Needed: 50,000 shafts a year for a 400 W servo motor. Distances run rearward from its mounting face.

- Output: 14 h6, from -30 to -4, as hubs stay 1 mm off the 3 mm pilot, with a keyway 5 mm wide and 3 mm deep, and M5 in the tip.
- Oil seal for 15 mm, from -2.5 to 2.5.
- Front bearing, bore 15, from 5 to 14. It is pressed on from the front, over the seal's track.
- Rotor core, bore 16.05, from 17.75 to 55.75, with an inward key 3 mm wide and 0.7 mm high. A 2 mm plate is pressed on at each end. All go on from the rear.
- Rear bearing, bore 12, from 68 to 76, pushed forward against the shaft by a part screwed into the rear end: M5, with a 5.25 mm pilot.
- 3.8 N m peak, 180 N radial at -15, 90 N axial, 6000 rpm.
- The bearings run at about 90 °C.

Bending is greatest at the front bearing's centre: 180 N × 24.5 mm = 4.4 N m, or 13 MPa in a 15 mm seat. C45 is ample, and its surface can be hardened for the seal. The shaft is turned between centres, then milled, induction-hardened at the track and ground.

The seal's track is 14.95 mm, just under the bearing seat, so the bearing passes without scoring it. A 19 mm collar from 14 to 15.75 stops the bearing on one side and the front plate on the other. Behind it, the 16 mm core seat drops to a 14.4 mm neck, which is also the rear bearing's shoulder.

The core's keyway is 0.8 mm deep and runs out into that neck, so the core slides on from behind. The shaft ends at 75.7, 0.3 mm inside the rear bearing, so the screwed part clamps the ring and not the shaft.

Both ends have a 60° centre, a short 5.3 mm bore and an M5 thread. At the tip, 1.5 mm remains between thread and keyway, and 0.5 mm at the centre's mouth.

CAD program (FreeCAD, mm):

```python
"""Shaft."""

import FreeCAD as App
import Part
from FreeCAD import Vector
from math import radians, tan

PILOT_H = 3
LEAD_IN = 0.5
SHAFT_D, SHAFT_OUT = 14, 30
KEY_W, KEY_DEPTH, KEY_FROM, KEY_TO = 5, 3, 1.7, 14
CENTRE_D, CENTRE_NECK, CENTRE_NECK_DEPTH, END_THREAD, END_DRILL = 7, 5.3, 3, 13, 17
COLLAR_D, CORE_SEAT_D, NECK_D, SHAFT_END = 19, 16, 14.4, 75.7
CORE_KEY_W = 3
KEY_PLAY = 0.04
CORE_KEYWAY = (17.7, 60)
GRIND_RELIEF = (0.8, 0.2)
TRACK_D, TRACK_END = 14.95, 3.5  # the seal's track, h11, which the front bearing passes without scoring it
FRONT_BEARING, FRONT_BEARING_Z = (15, 32, 9), 5
REAR_BEARING, REAR_BEARING_Z = (12, 28, 8), 68
SEAT_GRIP = 0.005
STACK_Z = 17.5
STACK = 38.5
STACK_END = STACK_Z + STACK
ROTOR_L = 38
PLATE_T = 2
ROTOR_Z, ROTOR_END = STACK_Z + (STACK - ROTOR_L) / 2, STACK_END - (STACK - ROTOR_L) / 2
TAP_DRILL = {1.6: 1.25, 2: 1.6, 2.5: 2.05, 3: 2.5, 5: 4.2}


def slope(angle):
    return tan(radians(angle))


def turned(points):
    """A body of revolution about Z, from its (radius, z) corners."""
    corners = [Vector(r, 0, z) for r, z in points]
    profile = Part.Face(Part.makePolygon(corners + corners[:1]))
    return profile.revolve(Vector(0, 0, 0), Vector(0, 0, 1), 360)


def tapped(d, thread, drill):
    """A blind tapped hole from z = 0 down: the thread, the tap drill and its 118 degree point."""
    r = TAP_DRILL[d] / 2
    return turned([(0, 0), (d / 2, 0), (d / 2, -thread), (r, -thread), (r, -drill), (0, -drill - r / slope(59))])


FRONT_SEAT_D, REAR_SEAT_D = FRONT_BEARING[0] + SEAT_GRIP, REAR_BEARING[0] + SEAT_GRIP
RELIEFS = [(FRONT_BEARING[0], FRONT_BEARING_Z + FRONT_BEARING[2] - GRIND_RELIEF[0]), (REAR_BEARING[0], REAR_BEARING_Z)]


def shaft_profile():
    """The shaft's outside as (radius, z) corners, from the tip to the rear end."""
    out, front, collar, core, neck, rear = SHAFT_D / 2, FRONT_SEAT_D / 2, COLLAR_D / 2, CORE_SEAT_D / 2, NECK_D / 2, REAR_SEAT_D / 2
    abutment, plate, seat_end = FRONT_BEARING_Z + FRONT_BEARING[2], ROTOR_Z - PLATE_T, ROTOR_END + PLATE_T + 1
    return [(out - LEAD_IN, -SHAFT_OUT), (out, LEAD_IN - SHAFT_OUT), (out, -PILOT_H - 0.5), (TRACK_D / 2, -PILOT_H + 0.4), (TRACK_D / 2, TRACK_END),
            (front, TRACK_END + 1), (front, abutment), (collar, abutment), (collar, plate), (core, plate),
            (core, seat_end - 0.5), (neck, seat_end + 1), (neck, REAR_BEARING_Z), (rear, REAR_BEARING_Z), (rear, SHAFT_END - LEAD_IN), (rear - LEAD_IN, SHAFT_END)]


def ring(bore, outside, high):
    return Part.makeCylinder(outside / 2, high).cut(Part.makeCylinder(bore / 2, high))


def keyway(start, end, width, floor, high):
    """A round-ended slot along Z, between its end centres, from y = floor up."""
    r = width / 2
    a, b = Vector(-r, floor, start), Vector(r, floor, start)
    c, d = Vector(r, floor, end), Vector(-r, floor, end)
    outline = Part.Wire([
        Part.Arc(a, Vector(0, floor, start - r), b).toShape(),
        Part.LineSegment(b, c).toShape(),
        Part.Arc(c, Vector(0, floor, end + r), d).toShape(),
        Part.LineSegment(d, a).toShape(),
    ])
    return Part.Face(outline).extrude(Vector(0, high, 0))


cone = (CENTRE_D - CENTRE_NECK) / 2 / slope(30)
shaft = turned([(0, -SHAFT_OUT), *shaft_profile(), (0, SHAFT_END)])
for d, z in RELIEFS:
    relief = ring(d - 2 * GRIND_RELIEF[1], d + 1, GRIND_RELIEF[0])
    shaft = shaft.cut(relief.translated(Vector(0, 0, z))).removeSplitter()

thread = tapped(5, END_THREAD, END_DRILL)
centre = turned([(0, 0), (CENTRE_D / 2, 0), (CENTRE_NECK / 2, -cone), (CENTRE_NECK / 2, -CENTRE_NECK_DEPTH), (0, -CENTRE_NECK_DEPTH - CENTRE_NECK / 2 / slope(59))])
tip = App.Placement(Vector(0, 0, -SHAFT_OUT), App.Rotation(Vector(1, 0, 0), 180))
rear_end = App.Placement(Vector(0, 0, SHAFT_END), App.Rotation())
for place in (tip, rear_end):  # the rear one takes the screwed part that clamps the rear bearing
    for tool in (thread, centre):
        shaft = shaft.cut(tool.transformed(place.toMatrix()))

shaft = shaft.cut(keyway(KEY_FROM - SHAFT_OUT, KEY_TO - SHAFT_OUT, KEY_W, SHAFT_D / 2 - KEY_DEPTH, KEY_DEPTH + 1))
shaft = shaft.cut(keyway(CORE_KEYWAY[0], CORE_KEYWAY[1], CORE_KEY_W + KEY_PLAY, NECK_D / 2, 1))  # keyway of the core

result = shaft.removeSplitter()
Part.show(result)
```
